Under one half of a folding catapult rail, a box 40 mm wide, sits a rest on which the other half lies when folded, its flat 40 mm underside 49 mm below the first half's bottom face. It slopes 4° away from the first half, so it touches the rest only along the edge nearest the joint, and the 49 mm are measured there. The rest is held by two M5 bolts that run across the rail, 22 mm apart and 9 mm above that bottom face; a rope anchor on the rail's side leaves room up to 25 mm above the face, and a 5 mm winch rope with its splice needs a passage at least 35 mm wide and 40 mm high between rail and rest. The folded half presses toward the rail with up to 250 N on the road, the set is used outdoors, and 100 rests are made each year.

A U-shaped strap answers both needs: its floor carries the folded half and its inside lets the rope through. It is laser cut from 2 mm aluminium 5052-H32, bent over a mandrel and anodised. This alloy takes an inside radius of 2 mm, equal to its thickness, without cracking.

The inside is 40 mm wide, to fit the rail, and leaves 47 mm of height under it for the rope. The strap is 44 mm long along the rail, enough for both bolts. The folded half bears just inside the bends, 3 mm from the walls' middle. If only 10 mm of the length takes it, the floor sees 125 × 3 / 6.7 = 56 MPa, against a yield of about 190 MPa.

The ears end 17 mm above the rail's bottom face, 8 mm beyond the bolts' centres and 8 mm short of the rope anchor. Their corners are rounded to 4 mm.

The winch rope slides over the ends of the floor under load, and sharp cut edges would chafe it. The edge of the strap's inside is therefore rounded to 0.5 mm all round, on the flat blank, before the strap is bent and anodised.

CAD program (OpenSCAD, mm):

```openscad
/*
Rail rest. The winch rope runs through it, and the folded front half lies on it.

z = 0 is the rail's top face, 80 mm above its bottom face; y runs along the rail from the middle of the rest.
*/

$fn = 96;

RAIL_W = 40;
REST_W = 44;
REST_T = 2;
REST_Z = -129;
REST_BOLTS = [-11, 11];
REST_BOLT_Z = -71;
REST_EAR = 8;
EAR_R = 4;
EDGE_R = 0.5;  // spares the winch rope
CLEAR = 5.5;   // M5
eps = 0.01;

half = RAIL_W / 2;
top = REST_BOLT_Z + REST_EAR;
bend_x = half - REST_T;
bend_z = REST_Z + 2 * REST_T;

// The sheet's cross-section, x out from the axis of the bend, rounded on the inside.
module strip() {
    hull() {
        translate([REST_T + EDGE_R, -REST_W / 2])
            square([REST_T - EDGE_R, REST_W]);
        for (y = [-1, 1])
            translate([REST_T + EDGE_R, y * (REST_W / 2 - EDGE_R)])
                circle(EDGE_R);
    }
}

// A top corner of a wall, lying on its outer face.
module ear_corner() {
    rotate_extrude()
        hull() {
            square([EAR_R, REST_T - EDGE_R]);
            square([EAR_R - EDGE_R, REST_T]);
            translate([EAR_R - EDGE_R, REST_T - EDGE_R])
                circle(EDGE_R);
        }
}

module wall() {
    hull() {
        translate([bend_x, 0, bend_z - eps])
            linear_extrude(1)
                strip();
        for (y = [-1, 1])
            translate([half + REST_T, y * (REST_W / 2 - EAR_R), top - EAR_R])
                rotate([0, -90, 0])
                    ear_corner();
    }
}

module bend() {
    translate([bend_x, 0, bend_z])
        rotate([-90, 0, 0])
            rotate_extrude(angle = 90)
                strip();
}

module floor_plate() {
    translate([-bend_x - eps, 0, bend_z])
        rotate([0, 90, 0])
            linear_extrude(2 * (bend_x + eps))
                strip();
}

difference() {
    union() {
        floor_plate();
        for (side = [0, 1])
            mirror([side, 0, 0]) {
                bend();
                wall();
            }
    }
    for (y = REST_BOLTS)
        translate([-RAIL_W, y, REST_BOLT_Z])
            rotate([0, 90, 0])
                cylinder(d = CLEAR, h = 2 * RAIL_W);
}
```
